The hose of a pool cleaner needs an end that its owner can push on and pull off by hand. Sizes in mm, stations s up the pipe.

- Pipe spigot: radius 19.7 at s 391, tapering to 19.05 at its tip, s 467.
- Hose: blown LDPE, wall 1.2. Its plain stub begins at s 443 and grips the spigot too, 0.3 tight. From s 454.5 it is corrugated, root radius 21.5, crest 23.7, pitch 5.4, and its axis leans 5.5° off the pipe's.
- It must never part from the hose.
- Lifting the cleaner out pulls with 40 N along the pipe.
- Soft to the hand, and no hard edge toward the pool wall.
- Sun and chlorinated water; 50,000 a year.

The cuff must grip a spigot and stay on the hose for good, so it is injection moulded straight over the hose's end. An olefin grade of TPE, 85 Shore A, bonds to LDPE.

The bore has the spigot's taper and is 0.3 mm smaller in radius, so it tightens as it is pushed on. Its mouth opens by 0.7 mm, to start easily. I estimate that cuff and stub together hold about 120 N when new, against the 40 N pull. That needs a test, wet and after wear.

The cuff closes round the first corrugation and ends in the groove behind it, so the hose is keyed as well as bonded. An outer radius of 25.7 mm leaves about 2 mm over the crest.

Toward the mouth it tapers to a radius of 21.5 mm in a smooth cone, with no step to catch.

CAD program (CadQuery, mm):

```python
"""Hose cuff. A soft cone that is moulded over the hose's end, and keyed by its first corrugation. Its bore is a push fit on the spigot for 1 1/2 in pool cleaner hose."""

import math
import cadquery as cq

CORE_DRAFT = 0.5
PIPE_S = (182.5, 467)
SPIGOT_S, SPIGOT_R = 391, (19.7, 19.05)  # 38.1 at its tip, for the cuff of 1 1/2 in pool cleaner hose
CUFF_S, CUFF_R, CUFF_MOUTH_R, CUFF_CONE_L, CUFF_BLEND = 430, 25.7, 21.5, 16.5, 25
GRIP, STUB_S, CUFF_LIP_T = 0.3, (443, 449), 1.5
HOSE_S, HOSE_SAG = 454.5, 5.5
HOSE_R, HOSE_WALL, HOSE_PITCH, HOSE_DEPTH, HOSE_LAND = 23.7, 1.2, 5.4, 2.2, 0.8


def lean(depth, angle=CORE_DRAFT):
    return depth * math.tan(math.radians(angle))


def spigot_r(s):
    return SPIGOT_R[0] + (SPIGOT_R[1] - SPIGOT_R[0]) * (s - SPIGOT_S) / (PIPE_S[1] - SPIGOT_S)


HOSE_LINE = cq.Location((0, 0, HOSE_S), (0, HOSE_SAG, 0))


def cuff_seat(s, wall=0.0):
    """The taper (r, s) on which cuff and hose grip the spigot."""
    return spigot_r(CUFF_S) - GRIP - lean(s - CUFF_S) + wall, s


def hose_form():
    """The hose's outside. A plain stub and the first corrugation lie in the cuff."""
    low, flank, land = STUB_S[0], HOSE_R - HOSE_DEPTH, HOSE_LAND / 2
    start = -CUFF_LIP_T
    length = (
        cq.Workplane("XZ")
        .moveTo(0, start - 3.5)
        .lineTo(flank - 2.5, start - 3.5)
        .lineTo(flank - 0.5, start - 0.1)
        .lineTo(flank, start + land)
        .threePointArc((HOSE_R, start + HOSE_PITCH / 2), (flank, start + HOSE_PITCH - land))
        .lineTo(flank, HOSE_PITCH + land)
        .lineTo(0, HOSE_PITCH + land)
        .close()
        .revolve(360, (0, 0), (0, 1))
    )
    stub = (
        cq.Workplane("XZ")
        .polyline([(0, low - 5), cuff_seat(low - 5, HOSE_WALL), cuff_seat(HOSE_S + 1, HOSE_WALL), (0, HOSE_S + 1)])
        .close()
        .revolve(360, (0, 0), (0, 1))
    )
    below = cq.Workplane(cq.Plane(HOSE_LINE)).workplane(offset=STUB_S[0] - HOSE_S).circle(2 * CUFF_R).extrude(-20)
    return stub.union(cq.Workplane(obj=length.val().moved(HOSE_LINE))).cut(below)


def cuff_bore():
    return [(cuff_seat(CUFF_S)[0] + 0.7, CUFF_S), cuff_seat(CUFF_S + 1.5), cuff_seat(STUB_S[1])]


band, top = (CUFF_R, CUFF_S + CUFF_CONE_L), HOSE_S + 2 * HOSE_PITCH
section = (
    cq.Sketch()
    .polygon([(0, CUFF_S), (CUFF_MOUTH_R, CUFF_S), band, (CUFF_R, top), (0, top), (0, CUFF_S)])
    .vertices(cq.selectors.NearestToPointSelector((*band, 0)))
    .fillet(CUFF_BLEND)
    .reset()
    .vertices(cq.selectors.NearestToPointSelector((CUFF_MOUTH_R, CUFF_S, 0)))
    .fillet(0.8)
    .reset()
)
above = cq.Workplane(cq.Plane(HOSE_LINE)).workplane(offset=HOSE_PITCH - 0.5).circle(2 * CUFF_R).extrude(20)
bore = (
    cq.Workplane("XZ")
    .polyline([(0, CUFF_S), *cuff_bore(), (0, STUB_S[1])])
    .close()
    .revolve(360, (0, 0), (0, 1))
)
cuff = (
    cq.Workplane("XZ")
    .placeSketch(section)
    .revolve(360, (0, 0), (0, 1))
    .cut(above)
    .faces(">Z")
    .edges()
    .fillet(1.2)
    .cut(bore)
    .cut(hose_form())
)

result = cuff
```
